- Spreads the pressure of the screws that hold a carbon propeller on its motor.
- Datum: the rotor's axis, at the top face of the propeller's hub.
- The hub is 38 mm across and 10 mm thick, with a 10 mm centre bore. The motor's pilot ends below the hub's top face.
- Four M4 × 20 button-head screws pass through on a 24 mm circle. Their heads are 7.6 mm across, and the motor's threads are 9 mm deep.
- The rotor lifts up to 132 N and takes 5.3 N·m, at up to 4,400 rpm.
- Outdoors, in rain and dust.
- 120 a year.

Screw heads alone would bear on the carbon with about 125 mm². A single disc under all four has about 880 mm², but not all of it presses: through 2 mm of metal the force spreads at about 45°, from 7.6 mm under each head to 11.6 mm on the carbon. That makes about 360 mm², nearly three times as much. At 2 N·m each screw pulls about 2.5 kN, which is 28 MPa on the carbon instead of 80, so the laminate is not crushed when the screws are tightened.

The disc is 36 mm across, 1 mm inside the hub's edge all round. The thickness follows from the screws: 20 mm less 10 mm of hub and 2 mm of disc leaves 8 mm in threads 9 mm deep, so the screws hold well and do not bottom.

The load itself is small. Thrust adds 33 N a screw, and the torque is 5.3 / 0.012 / 4 = 110 N at each, carried by friction under the clamped hub.

I cut it by laser from 5052 sheet, with 4.5 mm screw holes and a 10 mm centre hole. Tumbling takes off the burr that would cut into the carbon, and anodising protects it.

CAD program (CadQuery, mm):

```python
"""Hub washer."""

import cadquery as cq

PLATE_T = 2
M4_CLEAR = 4.5
PROP_HUB = 38
PROP_PILOT = 10
PROP_CIRCLE = 24

washer = (
    cq.Workplane("XY")
    .circle(PROP_HUB / 2 - 1)
    .circle(PROP_PILOT / 2)
    .polarArray(PROP_CIRCLE / 2, 45, 360, 4)
    .circle(M4_CLEAR / 2)
    .extrude(PLATE_T)
)

result = washer
```
